Grippers bolt to this piece at the end of the robot, and get changed often. The front must follow ISO 9409-1-80-6-M8: six M8 on 80 mm, a 50 mm pilot bore, a 100 mm spigot and an 8 mm dowel hole on the same 80 mm circle.

Behind it is the reducer's turning output, 94 mm across, its face 15 mm behind the tool face. It has twelve M6 threads on 64 mm and, midway between two of them, a 4 mm hole 26.5 mm off centre for clocking. Its fixed case starts 4 mm further back. Grease comes out of the reducer on a 34 mm circle, inside an O-ring of 40 mm bore in the output's face, and must be let out. For zeroing, a 4 mm pin comes in radially from the side opposite the clocking hole, 1 mm ahead of the output's face, through a plate 69 mm from the axis.

Torque peaks at 400 N m about the axis. Coolant and chips are everywhere. 400 a year.

Threads that are used at every gripper change and a spigot that must not dent call for strong steel, so I turn the flange from 42CrMo4 and blacken it; paint would spoil the fits.

It is 18 mm long: a 118 mm rim of 12 mm and the 100 mm spigot of 6. A 94 mm recess at the back, 3 mm deep, centres it on the output. A diamond pin in a 4 mm hole, its lands across the radius, only clocks it.

Twelve M6 screws at 32 mm radius hold about 12 × 14 kN × 0.15 × 0.032 = 800 N m by friction, twice the peak. Their heads are sunk below the tool face. They stand 15° off the M8 threads, which leaves nearly 3 mm of metal between a counterbore and a thread.

A shallow room at the back gathers the grease and leads it to an M6 plug in the middle of the pilot. The rim has a 4 mm hole for the zeroing pin.

The part in build123d (millimetres):

```python
"""Tool flange. z = 0 is the back of its rim; the reducer's output ends at z = 3, and the tool face is at z = 18."""

from dataclasses import dataclass, field
from math import cos, hypot, radians, sin, tan
from build123d import *

ACROSS = {"X": ((1, 0, 0), (0, 1, 0), (0, 0, 1)), "Y": ((0, 1, 0), (1, 0, 0), (0, 0, 1)), "Z": ((0, 0, 1), (1, 0, 0), (0, 1, 0))}
PITCH = {3: 0.5, 4: 0.7, 5: 0.8, 6: 1, 8: 1.25, 10: 1.5, 12: 1.75}
CLEARANCE = {3: 3.4, 4: 4.5, 5: 5.5, 6: 6.6, 8: 9, 10: 11, 12: 13.5}
COUNTERBORE = {4: 8, 5: 9.5, 6: 11, 8: 14.5, 10: 17.5, 12: 20}


@dataclass(frozen=True)
class Holes:
    """Like holes in the face that looks toward `out` at height `at` of `frame`. A sink without a depth is a countersink."""
    out: str
    at: float
    points: tuple
    d: float
    depth: float
    thread: float = 0
    thread_depth: float = 0
    sink: float = 0
    sink_depth: float = 0
    reamed: bool = False
    frame: Location = field(default_factory=Location)


@dataclass(frozen=True)
class Seat:
    """A bored seat with a flat floor and a lead-in. `cored` is the hole that is there before it."""
    out: str
    at: float
    d: float
    depth: float
    cored: float = 0
    centre: tuple = (0, 0)
    lead: float = 0.8


@dataclass(frozen=True)
class Steps:
    """A round piece from z = 0 upward: (diameter, length) outside and inside."""
    outside: tuple
    inside: tuple = ()
    edge: float = 0.5

    @property
    def length(self):
        return sum(length for _, length in self.outside)


def polar(radius, angle, centre=(0, 0)):
    return centre[0] + radius * cos(radians(angle)), centre[1] + radius * sin(radians(angle))


def ring(diameter, count, first=0, centre=(0, 0)):
    return tuple(polar(diameter / 2, first + 360 * k / count, centre) for k in range(count))


def tapped(out, at, points, size, depth, **more):
    return Holes(out, at, tuple(points), round(size - PITCH[size] + 0.01, 1), depth + 3 * PITCH[size], size, depth, **more)


def clear(out, at, points, size, depth, sunk=0):
    return Holes(out, at, tuple(points), CLEARANCE[size], depth, sink=COUNTERBORE[size] if sunk else 0, sink_depth=sunk)


def reamed(out, at, points, d, depth):
    return Holes(out, at, tuple(points), d, depth, reamed=True)


def wrist_port(out, at, points, depth, **more):
    return Holes(out, at, tuple(points), 5, depth, 6, 11, **more)


HAND = 195
MARK_PIN, MARK_TIP = 4, 8  # the zeroing pin, and how far it stands behind the tip of the plate that it comes through
SMALL_CARRIER = 94
SMALL_CARRIER_BOLTS = ring(64, 12, 15)
WRIST_GREASE_ROOM = 38
J6_MARK_AT = 132
J6_MARK_SIZE = (57, 16, 4)
TOOL_FLANGE = Steps(((118, 12), (99.97, 6)), edge=0.8)
TOOL_SEATS = [Seat("-Z", 0, SMALL_CARRIER, 3), Seat("-Z", 3, WRIST_GREASE_ROOM, 1, lead=0), Seat("+Z", TOOL_FLANGE.length, 50, 7)]
TOOL_GREASE = wrist_port("+Z", TOOL_FLANGE.length - TOOL_SEATS[2].depth, [(0, 0)], 13)  # grease outlet
CARRIER_DOWEL = [(26.5, 0)]
TOOL_CLOCKING = reamed("-Z", TOOL_SEATS[0].depth, CARRIER_DOWEL, 4, 6)
TOOL_MASTER = reamed("-X", -TOOL_FLANGE.outside[0][0] / 2, [(0, J6_MARK_AT + J6_MARK_SIZE[0] - MARK_TIP - HAND + TOOL_FLANGE.length)], MARK_PIN, 6)
TOOL_FLANGE_HOLES = clear("+Z", TOOL_FLANGE.length, SMALL_CARRIER_BOLTS, 6, 16, 6.5)
TOOL_TAPS = tapped("+Z", TOOL_FLANGE.length, ring(80, 6), 8, 18)
TOOL_DOWEL = reamed("+Z", TOOL_FLANGE.length, [(0, 40)], 8, 8)


def point(axis, at, u=0, v=0):
    along, first, second = map(Vector, ACROSS[axis[-1]])
    return along * at + first * u + second * v


def spot(out, at=0, u=0, v=0, turn=0):
    """A place whose Z looks toward `out`."""
    way = point(out, -1 if out[0] == "-" else 1)
    return Plane(point(out, at, u, v), x_dir=ACROSS[out[-1]][1], z_dir=way).location * Rot(0, 0, turn)


def outline(corners):
    """A sketch through corners (u, v) or (u, v, radius)."""
    if sum(a[0] * b[1] - a[1] * b[0] for a, b in zip(corners, [*corners[1:], corners[0]])) < 0:
        corners = corners[::-1]
    face = Face(Wire.make_polygon([corner[:2] for corner in corners]))
    for u, v, *radius in corners:
        if radius and radius[0]:
            face = face.fillet_2d(radius[0], [face.vertices().sort_by_distance((u, v, 0))[0]])
    return face if face.normal_at().Z > 0 else -face


def spun(axis, profile, centre=(0, 0), mode=Mode.ADD):
    """Revolves a profile of (radius, height) or (radius, height, corner) about an axis."""
    with BuildPart(mode=Mode.PRIVATE) as round_part:
        revolve(Plane.XZ * outline(profile), Axis.Z)
    add(spot("+" + axis, 0, *centre, turn=7) * round_part.part, mode=mode)


def mouths(holes):
    return [holes.frame * spot(holes.out, holes.at, *at) for at in holes.points]


def drill(*groups):
    """Cuts holes with their threads, sinks and drill points."""
    cuts = []
    for holes in groups:
        r, mouth = holes.d / 2, max(holes.thread, holes.d) / 2
        if holes.sink_depth:
            wall = [(holes.sink / 2, 2), (holes.sink / 2, -holes.sink_depth), (mouth, -holes.sink_depth)]
        elif holes.sink:
            wall = [(holes.sink / 2, 1), (holes.sink / 2, 0), (mouth, mouth - holes.sink / 2)]
        else:
            wall = [(mouth, 0.5)]
        if holes.thread:
            wall += [(mouth, -holes.thread_depth), (r, -holes.thread_depth)]
        wall.append((r, -holes.depth))
        tip = -holes.depth - r / tan(radians(59))
        with BuildPart(mode=Mode.PRIVATE) as tool:
            spun("Z", [(0, wall[0][1]), *wall, (0, tip)])
        cuts += [place * tool.part for place in mouths(holes)]
    add(cuts, clean=False, mode=Mode.SUBTRACT)


def bore(*seats):
    """Cuts seats, each with its lead-in."""
    cuts = []
    for seat in seats:
        r = seat.d / 2
        mouth = [(r + seat.lead + 0.5, 0.5), (r, -seat.lead)] if seat.lead else [(r, 0.5)]
        with BuildPart(mode=Mode.PRIVATE) as tool:
            spun("Z", [(0, 0.5), *mouth, (r, -seat.depth), (0, -seat.depth)])
        cuts.append(spot(seat.out, seat.at, *seat.centre) * tool.part)
    add(cuts, clean=False, mode=Mode.SUBTRACT)


def stepped(steps, edge, side):
    """(radius, z) along one wall of a round piece, its proud corners chamfered; side is 1 outside and -1 inside."""
    points, z = [], 0
    for k, (d, length) in enumerate(steps):
        for other, at, way in ((k - 1, z, 1), (k + 1, z + length, -1)):
            drop = side * (d - steps[other][0]) / 2 if 0 <= other < len(steps) else edge
            cut = min(edge, drop) if drop > 0.2 else 0
            points += [(d / 2 - side * cut, at), (d / 2, at + way * cut)][::way]
        z += length
    return [p for k, p in enumerate(points) if k == 0 or hypot(p[0] - points[k - 1][0], p[1] - points[k - 1][1]) > 1e-6]


def turned(steps, start=0, axis="Z"):
    inside = stepped(steps.inside, steps.edge, -1) if steps.inside else [(0, 0), (0, steps.length)]
    spun(axis, [(r, start + z) for r, z in stepped(steps.outside, steps.edge, 1) + inside[::-1]])


with BuildPart() as flange:
    turned(TOOL_FLANGE)
    bore(*TOOL_SEATS)
    drill(TOOL_FLANGE_HOLES, TOOL_TAPS, TOOL_DOWEL, TOOL_GREASE, TOOL_CLOCKING, TOOL_MASTER)

result = flange.part
```
